- Sets how far a throttle stays open at idle; adjusted from outside with a flat screwdriver.
- Datum: the outer face of a cast boss, 6.3 mm long, tapped M4 × 0.7 right through.
- The throttle lever's finger rests sideways on the screw, 8.35 mm inward of the datum, and is pushed at an arm of 5.8 mm about the throttle's axis. At the normal setting its edge is 1.17 mm from the screw's axis.
- One turn should move the throttle 1 to 2.5 degrees, with at least two turns of opening beyond the normal setting.
- A spring, 5.0 mm inside and 6.8 mm outside, stands on the boss. It is 7.8 mm long at the normal setting and keeps the screw from turning.
- Finger force: 4 N.
- Vibration, dust and fuel. 200,000 a year.

The finger bears from the side, so the screw needs a slope to push it. A cone growing from 1.0 to 3.2 mm over 4.4 mm moves the finger 0.25 mm per millimetre of advance. One turn gives 0.7 × 0.25 = 0.175 mm, or 1.7 degrees at 5.8 mm. The finger normally sits 2.65 mm from the tip. The remaining 1.75 mm of cone allows 2.5 turns of further opening.

At this volume the screw is cold-headed from C10C steel, with a rolled thread and a black finish. The shape has no undercut, which heading couldn't form. Soft steel is enough for 4 N.

The shank is 18.8 mm long, tip included: 11 mm from tip to datum and 7.8 mm for the spring. The 6.4 mm head covers the spring's wire by 0.7 mm a side. It is 5.2 mm high, with a rounded edge and a slot 1 mm wide and 1.5 mm deep.

The model, in FreeCAD:

```python
"""Idle screw. z runs from the tip, at 0, to the head; at the normal setting the boss's outer face lies at z = 11.
BOSS_X and IDLE_TIP are measured along the screw from the middle of the carburetor's bore."""

import FreeCAD as App
import Part
from FreeCAD import Vector

IDLE_SPRING = (0.9, 6.8, 3, 10, 7.8)
BOSS_X = (21.7, 28)
IDLE_TIP, CONE_L, CONE_D, IDLE_HEAD = 17, 4.4, (1, 3.2), (6.4, 5.2)
SLOT_W, SLOT_DEPTH = 1, 1.5


def turned(*profile):
    """A round solid about z from (radius, z) points."""
    points = [Vector(x, 0, z) for x, z in profile]
    face = Part.Face(Part.makePolygon(points + points[:1]))
    return face.revolve(Vector(0, 0, 0), Vector(0, 0, 1), 360)


IDLE_SHANK = BOSS_X[1] + IDLE_SPRING[4] - IDLE_TIP

r, top = IDLE_HEAD[0] / 2, IDLE_SHANK + IDLE_HEAD[1]
screw = turned((0, 0), (CONE_D[0] / 2, 0), (CONE_D[1] / 2, CONE_L), (2, CONE_L + 0.4), (2, IDLE_SHANK), (r, IDLE_SHANK), (r, top), (0, top))
screw = screw.makeFillet(1.2, [e for e in screw.Edges if e.CenterOfMass.z > top - 0.01])
slot = Part.makeBox(4 * r, SLOT_W, 2 * SLOT_DEPTH, Vector(-2 * r, -SLOT_W / 2, top - SLOT_DEPTH))

result = screw.cut(slot)
Part.show(result)
```
